Requirements for the shaft that carries a gauge's toothed sector. Datum: front face of the back plate, measuring forward.

- Two plates, each 1 mm thick and 8 mm apart, have 2.00 mm reamed pivot holes in line.
- The shaft turns through 26° many times a day, unoiled, with about 0.04 mm of play on the diameter and 0.4 mm endways.
- The sector is 0.8 mm thick with a 3.80 mm reamed hole. Its back face belongs at 5.2 mm, and it must never slip or tilt on the shaft.
- Side load is a few newtons at most.
- Up to 0.5 mm may project beyond either plate.
- The yearly need is 50,000.

Any wobble between the pivots and the sector's seat would reach the pointer magnified, so all of them are turned in one chucking. Nickel silver gives a harder pivot than the brass parts around it and needs no plating.

Both pivots are 1.96 mm in diameter and 1.5 mm long. Their shoulders stand 0.2 mm off each plate, and the tips reach 0.3 mm beyond.

A 4.8 mm body runs forward to 5.2 mm, where its shoulder squares the sector. The seat is 3.83 mm, a 0.03 mm interference in the 3.80 mm hole. Metal in front of the sector is then staked out to a 4.6 mm lip, so the grip does not rest on the press fit alone. Beyond the lip the shaft drops to 3 mm. Chamfers of 0.2 mm lead the pivots into their holes.

The model, in OpenSCAD:

```openscad
// Arbor.

$fn = 96;

PAD_Z = 13.5;
TUBE_Z = 12.5;
CAP_L = 16;
PLATE_T = 1;
PLATE_GAP = 8;
END_PLAY = 0.2;
PIVOT_HOLE = 2;
PIVOT_PLAY = 0.04;
PIVOT_L = 1.5;
SHAFT_D = 3;
TIGHT = 0.03;
STRIP = 0.8;
ARBOR_D = 4.8;
SECTOR_HOLE = 3.8;
STAKE_LIP = 0.8;
STAKE_T = 0.4;
BREAK = 0.2;
COLUMN_Z = PAD_Z + PLATE_T;
FRONT_Z = COLUMN_Z + PLATE_GAP;
SECTOR_Z = TUBE_Z + CAP_L / 2 - STRIP;
PIVOT = [PIVOT_HOLE - PIVOT_PLAY, PIVOT_L];
ARBOR_Z = END_PLAY - PIVOT_L;
ARBOR_STEPS = [  // [diameter, length]
    PIVOT,
    [ARBOR_D, SECTOR_Z - COLUMN_Z - END_PLAY],
    [SECTOR_HOLE + TIGHT, STRIP],
    [SECTOR_HOLE + STAKE_LIP, STAKE_T],
    [SHAFT_D, FRONT_Z - END_PLAY - SECTOR_Z - STRIP - STAKE_T],
    PIVOT
];

// Height at which step i begins.
function step_z(z, steps, i) =
    i == 0 ? z : step_z(z, steps, i - 1) + steps[i - 1][1];

// A round piece along z, with its two end edges chamfered.
module stepped(z, steps, chamfer) {
    last = len(steps) - 1;
    top = step_z(z, steps, last + 1);
    rotate_extrude()
        polygon(concat(
            [[0, z], [steps[0][0] / 2 - chamfer, z]],
            [for (i = [0 : last], end = [0, 1])
                [steps[i][0] / 2,
                 step_z(z, steps, i + end)
                    + (i == 0 && end == 0 ? chamfer : 0)
                    - (i == last && end == 1 ? chamfer : 0)]],
            [[steps[last][0] / 2 - chamfer, top], [0, top]]
        ));
}

stepped(ARBOR_Z, ARBOR_STEPS, BREAK);
```
